- Keeps logs and stones from shearing off grease nipples on a grapple's moving joints.
- It stands on a steel eye, a tube 55 mm across, and is welded to it. The shortest eye is 40 mm long, with the nipple at mid-length.
- Measured from the eye's axis, the nipple sits at 27.5 mm and its tip reaches 38.5. Its hexagon is 9 mm across flats.
- A grease-gun coupler 16 mm across must reach the nipple, and so must a socket to change it.
- Painted outdoor machine, daily knocks.
- Six per grapple: 900 a year.

A short piece of S355 tube round the nipple does the job, and welds to the eye without preheat. The rim ends 42 mm from the eye's axis, 3.5 mm above the nipple's tip, so a log rides over the steel and not the nipple.

The bore is 20 mm, which leaves 2 mm round the gun's coupler. With 3.5 mm of wall the outside is 27 mm, and on the shortest eye that leaves 6.5 mm at each end for the weld. The foot is milled to a saddle of 27.7 mm radius, so it sits on the round eye without rocking and the weld has an even gap. The upper outer edge has a small chamfer. The pieces are parted off in the lathe, and only the saddle needs a second set-up.

The model, in build123d:

```python
"""Nipple guard."""

from math import sqrt
from build123d import *

EDGE = 1
WELD_GAP = 0.2  # the weld beads are not drawn
EYE_D = 55
GUARD_D, GUARD_BORE, GUARD_TOP = 27, 20, 42


def section(points):
    """Half a section through corners (diameter, z) or (diameter, z, fillet radius), to revolve about Z."""
    with BuildSketch(Plane.XZ) as sketch:
        with BuildLine():
            Polyline(*[(d / 2, z) for d, z, *_ in points], close=True)
        make_face()
        for d, z, radius in [corner for corner in points if len(corner) == 3]:
            fillet(sketch.vertices().sort_by_distance((d / 2, z, 0))[0], radius)
    return sketch.sketch


def outside(d, z0, z1, edge=EDGE):
    """A turned diameter with both edges chamfered."""
    return [(d - 2 * edge, z0), (d, z0 + edge), (d, z1 - edge), (d - 2 * edge, z1)]


def hollow(profile, bore):
    return section([*profile, *bore[::-1]])


def cope(radius, z):
    """A saddle for a tube that lies along Y at height z."""
    with Locations((0, 0, z)):
        Cylinder(radius + WELD_GAP, 4 * radius, rotation=(90, 0, 0), mode=Mode.SUBTRACT)


def saddle_foot(radius, d):
    """Height over a tube's axis at which a round piece of diameter d meets it."""
    return sqrt((radius + WELD_GAP) ** 2 - (d / 2 - 0.5) ** 2)


GUARD_FOOT = round(saddle_foot(EYE_D / 2, GUARD_D), 1)

with BuildPart() as p:
    revolve(hollow([(GUARD_D, GUARD_FOOT), *outside(GUARD_D, GUARD_FOOT, GUARD_TOP, 0.5)[2:]],
                   [(GUARD_BORE, GUARD_FOOT), (GUARD_BORE, GUARD_TOP)]))
    cope(EYE_D / 2, 0)

result = p.part
```
